We need the cylinder half of a pneumatic collision sensor, 300 a year. Heights run from its joint face, plus toward the robot.

- Robot flange: flat, at +23.5 mm; six M8 on 186 mm (45°, then every 60°), two 10 mm pins on 160 mm (45°, 225°).
- Other half: 172 mm recess, in which six 8.5 mm screw heads on 152 mm (45°, then every 60°) reach up to −5.5; six M6 threads on 186 mm (30°, then every 60°); 6 mm dowels 8 mm proud on 186 mm (15°, 195°).
- Piston: guided and sealed in a 120 mm bore from −3.5 up, rises 9.5 mm, then must stop. Its central pocket is 52 mm wide, floor at −12 at rest. Its springs bear at +17.5.
- Tool's head, under the piston: 126.6 mm wide at its rim's top, which lies at −15.9 at rest. A side load rocks it on the edge of its 122 mm land; this part must stop its far rim at 4.5°.
- A 6 mm sealed rod on the axis carries a 26 × 2.5 mm target, underside at +10.5. A 16 × 8 × 4.7 mm switch sits 1 mm below it, outside the air.
- G1/8 air at 180°, M8 socket at 120°.

Pressure is 6 bar, with peaks of 17.

The springs' face and the robot flange leave 6 mm for the roof, and 3 mm under the groove for the switch's lead. There I estimate 250 MPa at 17 bar. 7075-T6 yields near 480, so I turn and mill the part from that and hard anodise it.

A 50 mm post hangs from the roof with 1 mm of room in the piston's pocket. It ends at −2.5, so the piston lands on it after 9.5 mm. The post also houses the switch, in a well open to the robot face, and the rod's O-ring.

The chamber is milled round the post; bore, rod hole and spigot are then turned in one chucking to keep them concentric. A 20° lead-in guides the seal. Two 3 mm airways are centred 1.8 mm under the roof. The spigot has 0.2 mm of play, because a round hole and a radial slot on the dowels place the part.

The model, in CadQuery:

```python
"""Robot-side housing. The cylinder. Origin: the middle of the joint face."""

import cadquery as cq
from math import atan2, cos, degrees, hypot, radians, sin, tan

OUTER_D = 200
HEIGHT = 90
SEAM_Z = 66.5
STROKE = 9.5
EDGE, FINE_EDGE = 0.4, 0.2
LEAD_IN = 1
PILOT_PLAY = 0.2  # comes off each pilot: it only leads two pieces together, and their dowels place them
SLOT_TRAVEL, SLOT_PLAY = 1, 0.03  # of each pair of dowels, one meets a round hole and the other a radial slot
DRILL_POINT = 140
PITCH = {3: 0.5, 5: 0.8, 6: 1, 8: 1.25, 10: 1.5}
CLEARANCE = {3: 3.4, 5: 5.5, 6: 6.6, 8: 9, 10: 11}
ISO_CIRCLE = 160
PIN_D = 10
PIN_ANGLES = (45, 225)
HUB_TOP = 26
PILOT_DEPTH = 2
NECK_L = 20
HEAD_T = 8.5
PIVOT_DROP = 2
DOWEL_D, DOWEL_DEPTH = 6, 8
DOWEL_ANGLES = (15, 195)
DOWEL_ROOM = 2  # drilled past each dowel
ROOM_D = 172
MOUNT_CIRCLE = 186
MOUNT_SCREW = 8
MOUNT_ANGLES = range(45, 360, 60)
HOUSING_SCREW = 6
HOUSING_SCREW_ANGLES = range(30, 360, 60)
SPIGOT_L = 4
SKIRT_D, SKIRT_L = 136, 6  # its end stops the head's far rim at 4.5 degrees of tilt
BORE_D, ROOF_T, ROOF_R = 120, 6, 1  # less the rod, 6769 N at 6 bar
SEAL_LEAD_L, SEAL_LEAD_ANGLE = 2, 20
POST_D = 50  # it hangs from the roof, houses the switch outside the air and stops the piston
HOUSING_BORE_D, HOUSING_BORE_DEPTH = 11, 6.5
ROBOT_PIN_DEPTH = 12
PORT_ANGLE, PORT_RISE = 180, 9.5
PORT_D = 9.728
PORT_CORE = 8.8
PORT_TAP, PORT_DRILL = 7.5, 10
AIRWAY_D, AIRWAY_SLOPE, AIRWAY_DROP = 3, 11, 1.8  # they open above the seal at any stroke
AIRWAYS = (-1.9, 1.9)  # two side by side, together wider than the tube, to let the air out in a crash
SPOT_D, SPOT_DEPTH = 15, 0.5
BADGE_ANGLE, BADGE_RISE = 270, 8.5
BADGE_L, BADGE_W, BADGE_DEPTH = 24.5, 9, 2
ROCK_GAP = 3.5  # over the head, whose rim rises in a tilt
PISTON_FLOOR = 3.5
DISC_T = 3
NOSE_L = 3
BEARING_T = 2
RACE_T = 1
ROD_HOLE_D = 6.4
ROD_GLAND_D = 9.4
ROD_GROOVE_W = 2.6
ROD_SEAL_AT = 3
TARGET_T = 2.5
TARGET_ROOM = 0.3
TARGET_WELL_D, CATCH_GAP = 28, 0.5  # with the halves apart, the target lands on its well's floor, short of the switch, and keeps the piston in
SUNK_SCREW = 3
SENSOR_L, SENSOR_W, SENSOR_T, SENSOR_PLAY = 16, 8, 4.7, 0.4
SENSOR_X, SENSOR_Y, SENSOR_HOLE_X = 2, 8.5, 6  # its sensing face lies 8.7 off the axis, where a piston canted 0.5 degrees errs by 0.08
SENSOR_GAP = 1  # the output is taught to drop at 0.2 more, so within 0.3 of lift
SENSOR_TAP, SENSOR_DRILL = 4.2, 5
LEAD_BEND = 6
LEAD_GROOVE = 3
BAY_W, BAY_ENDS, BAY_R = 18, (64, 93), 3
SOCKET_ANGLE, SOCKET_RISE, SOCKET_SPOT_D, SOCKET_PLAY = 120, 14, 17, 0.2
SOCKET_THREAD = 8
SOCKET_AF = 12
LID_W = 36
LID_REACH = 79
LID_DEPTH = 0.7
R = OUTER_D / 2
STEM_Z = HUB_TOP - PILOT_DEPTH
LAND_Z = STEM_Z + NECK_L
PIVOT_Z = LAND_Z - PIVOT_DROP
COVER_T = HEIGHT - SEAM_Z
SPOT_R = R - SPOT_DEPTH
AIRWAY_Z = COVER_T - ROOF_T - AIRWAY_DROP
PISTON_Z = LAND_Z + HEAD_T + ROCK_GAP
BEARING_Z = PIVOT_Z + NOSE_L + DISC_T
SEAT_TOP = BEARING_Z + BEARING_T + RACE_T - PISTON_Z
ROD_Z = PISTON_Z + SEAT_TOP
POST_END = ROD_Z + PISTON_FLOOR + STROKE - SEAM_Z
TARGET_Z = HEIGHT - LID_DEPTH - TARGET_ROOM - STROKE - TARGET_T
SENSOR_Z = TARGET_Z - SENSOR_GAP - SENSOR_T
SENSOR_ENDS = (SENSOR_X - SENSOR_L / 2, SENSOR_X + SENSOR_L / 2)
RISER_X = SENSOR_ENDS[1] + LEAD_BEND
BAY_FLOOR = SOCKET_RISE - (SOCKET_AF + SOCKET_PLAY) / 2


def polar(r, angle, z=0):
    return (r * cos(radians(angle)), r * sin(radians(angle)), z)


def circle_of(diameter, angles, z=0):
    return [polar(diameter / 2, a, z) for a in angles]


def side(r, angle, z):
    """A plane on the round wall: its z points outward, its y up."""
    return cq.Plane(origin=polar(r, angle, z), xDir=polar(1, angle + 90), normal=polar(1, angle))


def toward_socket(z):
    """A level workplane on the axis at height z: its x points toward the socket."""
    return cq.Workplane(cq.Plane(origin=(0, 0, z), xDir=polar(1, SOCKET_ANGLE), normal=(0, 0, 1)))


def point_length(d, angle=DRILL_POINT):
    return d / 2 / tan(radians(angle / 2))


def hole(d, depth, core=None, core_depth=None, mouth=EDGE, point=DRILL_POINT):
    """A drilled hole down from z = 0 with a countersunk mouth; a tapped or counterbored one goes on at its core's size."""
    core, core_depth = core or d, core_depth or depth
    step = [(core / 2, -depth), (core / 2, -core_depth)] if core < d else []
    return (
        cq.Workplane("XZ")
        .polyline([(0, 0), (d / 2 + mouth, 0), (d / 2, -mouth), (d / 2, -depth), *step, (0, -core_depth - point_length(core, point))])
        .close()
        .revolve(360, (0, 0, 0), (0, 1, 0))
    )


def tapped(d, depth, drilled, mouth=EDGE):
    return hole(d, depth, d - PITCH[d], drilled, mouth)


def robot_side_housing_body():
    spigot, bore, roof = (ROOM_D - PILOT_PLAY) / 2, BORE_D / 2, COVER_T - ROOF_T
    return (
        cq.Workplane("XZ")
        .moveTo(0, COVER_T)
        .lineTo(R - EDGE, COVER_T)
        .lineTo(R, COVER_T - EDGE)
        .lineTo(R, FINE_EDGE)
        .lineTo(R - FINE_EDGE, 0)
        .lineTo(spigot, 0)
        .lineTo(spigot, EDGE - SPIGOT_L)
        .lineTo(spigot - EDGE, -SPIGOT_L)
        .lineTo(SKIRT_D / 2, -SPIGOT_L)
        .lineTo(SKIRT_D / 2, EDGE - SKIRT_L)
        .lineTo(SKIRT_D / 2 - EDGE, -SKIRT_L)
        .lineTo(bore + SEAL_LEAD_L * tan(radians(SEAL_LEAD_ANGLE)), -SKIRT_L)
        .lineTo(bore, SEAL_LEAD_L - SKIRT_L)
        .lineTo(bore, roof - ROOF_R)
        .tangentArcPoint((bore - ROOF_R, roof), relative=False)
        .lineTo(POST_D / 2 + ROOF_R, roof)
        .tangentArcPoint((POST_D / 2, roof - ROOF_R), relative=False)
        .lineTo(POST_D / 2, POST_END + LEAD_IN)
        .lineTo(POST_D / 2 - LEAD_IN, POST_END)
        .lineTo(0, POST_END)
        .close()
        .revolve(360, (0, 0, 0), (0, 1, 0))
    )


def switch_slots():
    """The round-ended slots in the robot face: the floor, both centres on it with x toward the socket, and the width."""
    lid, pocket, groove = COVER_T - LID_DEPTH, SENSOR_Z - SEAM_Z, COVER_T - LEAD_GROOVE
    return {"lid's recess": (lid, (0, 0), (LID_REACH, 0), LID_W),
            "switch's pocket": (pocket, (SENSOR_ENDS[0], SENSOR_Y), (RISER_X + EDGE, SENSOR_Y), SENSOR_W + SENSOR_PLAY),
            "lead's groove": (groove, (RISER_X, SENSOR_Y), (BAY_ENDS[0] + LEAD_GROOVE, 0), LEAD_GROOVE)}


part = robot_side_housing_body()

robot_face = cq.Workplane("XY", origin=(0, 0, COVER_T))
part = part.cut(
    robot_face.pushPoints(circle_of(MOUNT_CIRCLE, MOUNT_ANGLES))
    .eachpoint(hole(CLEARANCE[MOUNT_SCREW], COVER_T), True)
)
part = part.cut(
    robot_face.pushPoints(circle_of(MOUNT_CIRCLE, HOUSING_SCREW_ANGLES))
    .eachpoint(hole(HOUSING_BORE_D, HOUSING_BORE_DEPTH, CLEARANCE[HOUSING_SCREW], COVER_T), True)
)
part = part.cut(  # H7, for the robot adapter's pins
    robot_face.pushPoints(circle_of(ISO_CIRCLE, PIN_ANGLES))
    .eachpoint(hole(PIN_D, ROBOT_PIN_DEPTH), True)
)

# a round hole for one dowel; for the other a slot, whose flanks hold it and whose length takes up the pair's distance
at_hole, at_slot = circle_of(MOUNT_CIRCLE, DOWEL_ANGLES)
part = part.cut(
    cq.Workplane(cq.Plane(origin=at_hole, xDir=(1, 0, 0), normal=(0, 0, -1)))
    .eachpoint(hole(DOWEL_D, DOWEL_DEPTH + DOWEL_ROOM), True)
)
slot_plane = cq.Plane(origin=at_slot, xDir=polar(1, DOWEL_ANGLES[1]), normal=(0, 0, 1))
slot_w = DOWEL_D + SLOT_PLAY
mouth_w = slot_w + 2 * EDGE
part = part.cut(cq.Workplane(slot_plane).slot2D(SLOT_TRAVEL + slot_w, slot_w).extrude(DOWEL_DEPTH + DOWEL_ROOM))
part = part.cut(cq.Workplane(slot_plane).slot2D(SLOT_TRAVEL + mouth_w, mouth_w).extrude(EDGE, taper=45))

# the rod's way and its seal's groove
part = part.cut(
    cq.Workplane(cq.Plane(origin=(0, 0, POST_END), xDir=(1, 0, 0), normal=(0, 0, -1)))
    .eachpoint(hole(ROD_HOLE_D, COVER_T), True)
)
part = part.cut(cq.Workplane("XY", origin=(0, 0, POST_END + ROD_SEAL_AT)).cylinder(ROD_GROOVE_W, ROD_GLAND_D / 2))
part = part.cut(
    cq.Workplane("XY", origin=(0, 0, TARGET_Z - CATCH_GAP - SEAM_Z)).circle(TARGET_WELL_D / 2).extrude(COVER_T)
)

for floor, (x0, y0), (x1, y1), width in switch_slots().values():
    part = part.cut(
        toward_socket(floor)
        .center((x0 + x1) / 2, (y0 + y1) / 2)
        .slot2D(hypot(x1 - x0, y1 - y0) + width, width, degrees(atan2(y1 - y0, x1 - x0)))
        .extrude(COVER_T)
    )
part = part.cut(
    toward_socket(SENSOR_Z - SEAM_Z)
    .pushPoints([(SENSOR_HOLE_X, SENSOR_Y)])
    .eachpoint(tapped(SUNK_SCREW, SENSOR_TAP, SENSOR_DRILL), True)
)

# the socket drops into this bay, whose floor keeps it from turning
part = part.cut(
    toward_socket(BAY_FLOOR)
    .center(sum(BAY_ENDS) / 2, 0)
    .rect(BAY_ENDS[1] - BAY_ENDS[0], BAY_W)
    .extrude(COVER_T)
    .edges("|Z")
    .fillet(BAY_R)
)
socket_side = side(SPOT_R, SOCKET_ANGLE, SOCKET_RISE)
part = part.cut(cq.Workplane(socket_side).circle(SOCKET_SPOT_D / 2).extrude(2 * SPOT_DEPTH))
part = part.cut(cq.Workplane(socket_side).circle((SOCKET_THREAD + SOCKET_PLAY) / 2).extrude(BAY_ENDS[1] - R))

port_side = side(SPOT_R, PORT_ANGLE, PORT_RISE)
part = part.cut(cq.Workplane(port_side).circle(SPOT_D / 2).extrude(2 * SPOT_DEPTH))
part = part.cut(
    cq.Workplane(port_side).eachpoint(hole(PORT_D, PORT_TAP, PORT_CORE, PORT_DRILL, mouth=FINE_EDGE), True)
)
outward = polar(cos(radians(AIRWAY_SLOPE)), PORT_ANGLE, -sin(radians(AIRWAY_SLOPE)))
part = part.cut(
    cq.Workplane(cq.Plane(origin=polar(BORE_D / 2, PORT_ANGLE, AIRWAY_Z), xDir=polar(1, PORT_ANGLE + 90), normal=outward))
    .workplane(offset=-ROOF_R)
    .pushPoints([(across, 0) for across in AIRWAYS])
    .circle(AIRWAY_D / 2)
    .extrude(SPOT_R - PORT_TAP - BORE_D / 2 + ROOF_R)
)

part = part.cut(
    cq.Workplane(side(R - BADGE_DEPTH, BADGE_ANGLE, BADGE_RISE)).slot2D(BADGE_L, BADGE_W).extrude(2 * BADGE_DEPTH)
)
badge_rim = cq.selectors.BoxSelector(
    (-BADGE_L, -R - 1, BADGE_RISE - BADGE_W), (BADGE_L, -R + BADGE_DEPTH / 2, BADGE_RISE + BADGE_W)
)
part = part.edges(badge_rim).chamfer(FINE_EDGE)

result = part
```
